- Gear wheel in the fourth stage of a servo's reduction; it drives the pinion it is mounted on.
- Driven by: a hardened pinion, 9 teeth, module 0.3, 20°, profile shift +0.4, with its axis 4.8 mm away. Reduction about 2.6:1.
- Mounted on: its own pinion's toothed stub, 3.02 mm over the teeth, ground h6. It must not slip.
- Room, from the case floor under it: the output gear passes 1.8 mm above. Another wheel turns level with the floor. The surrounding wall is 3.8 mm from the axis.
- Load: 0.062 N·m, or 18 N at the teeth, at up to about 340 rpm, reversing often.
- Greased, closed gearbox.
- Quantity: 2,000 a year.

The centre distance settles the tooth count: 2 × 4.8 / 0.3 = 32 teeth in all, so 23 here. A shift of −0.4 answers the pinion's +0.4 and keeps that distance. The tip is then 7.26 mm across, 0.17 mm clear of the wall.

A load of 18 N on module 0.3 teeth wears soft steel, so the wheel is 16MnCr5, turned, hobbed and case-hardened. It is 1.2 mm thick, which brings the tooth load to 15 N/mm and leaves 0.6 mm of the height for gaps above and below.

The bore is ground after hardening to 3.0 mm H6, for a press of 0.006 to 0.02 mm on the stub, whose h6 counts too. Even the least press puts some 150 MPa on the stub's teeth, which fill about 40% of the bore; over 1 mm of length, at a friction of 0.12, that holds about 0.1 N·m against the load's 0.062. No key or flat weakens the rim, which is about 1.45 mm thick under the teeth. One edge of the bore has a 0.1 mm lead-in for pressing. The teeth are cut 0.02 mm thin for backlash.

CAD program (CadQuery, mm):

```python
"""Final wheel. z = 0 is its underside, 0.3 mm above the case floor; z points up, to the output gear."""

import math
import cadquery as cq

MODULE = 0.3
FINAL_TEETH = 23
SHIFT = 0.4
PRESSURE_ANGLE = 20
FINAL_BACKLASH = 0.02
FINAL_WHEEL_T = 1.2
WHEEL_BORE = 3.0
GEAR_LEAD_IN = 0.1


def toward(start, distance, degrees):
    return (start[0] + distance * math.cos(math.radians(degrees)), start[1] + distance * math.sin(math.radians(degrees)))


def tip_d(teeth, shift):
    return MODULE * (teeth + 2 + 2 * shift)


def gear_outline(teeth, shift, backlash):
    """Involute spur teeth, the first on the x axis."""
    alpha = math.radians(PRESSURE_ANGLE)
    pitch_r, tip_r, root_r = MODULE * teeth / 2, tip_d(teeth, shift) / 2, MODULE * (teeth / 2 - 1.25 + shift)
    base_r, thickness = pitch_r * math.cos(alpha), MODULE * (math.pi / 2 + 2 * shift * math.tan(alpha)) - backlash
    foot_r = max(base_r, root_r)
    mid_r = (foot_r + tip_r) / 2

    def flank(r, middle, side):
        roll = math.acos(min(base_r / r, 1))
        return toward((0, 0), r, middle + side * math.degrees(thickness / 2 / pitch_r + math.tan(alpha) - alpha - math.tan(roll) + roll))

    shape = cq.Workplane("XY").moveTo(*flank(root_r, 0, -1))
    for k in range(teeth):
        middle = 360 * k / teeth
        if foot_r > root_r:
            shape = shape.lineTo(*flank(foot_r, middle, -1))
        shape = (
            shape.threePointArc(flank(mid_r, middle, -1), flank(tip_r, middle, -1))
            .threePointArc(toward((0, 0), tip_r, middle), flank(tip_r, middle, 1))
            .threePointArc(flank(mid_r, middle, 1), flank(foot_r, middle, 1))
        )
        if foot_r > root_r:
            shape = shape.lineTo(*flank(root_r, middle, 1))
        shape = shape.threePointArc(
            toward((0, 0), root_r, middle + 180 / teeth), flank(root_r, middle + 360 / teeth, -1)
        )
    return shape.close()


teeth = FINAL_TEETH
thickness = FINAL_WHEEL_T
backlash = FINAL_BACKLASH

wheel = (
    gear_outline(teeth, -SHIFT, backlash)
    .extrude(thickness)
    .faces(">Z")
    .workplane(origin=(0, 0, thickness))
    .cskHole(WHEEL_BORE, WHEEL_BORE + 2 * GEAR_LEAD_IN, 90)
)

result = wheel
```
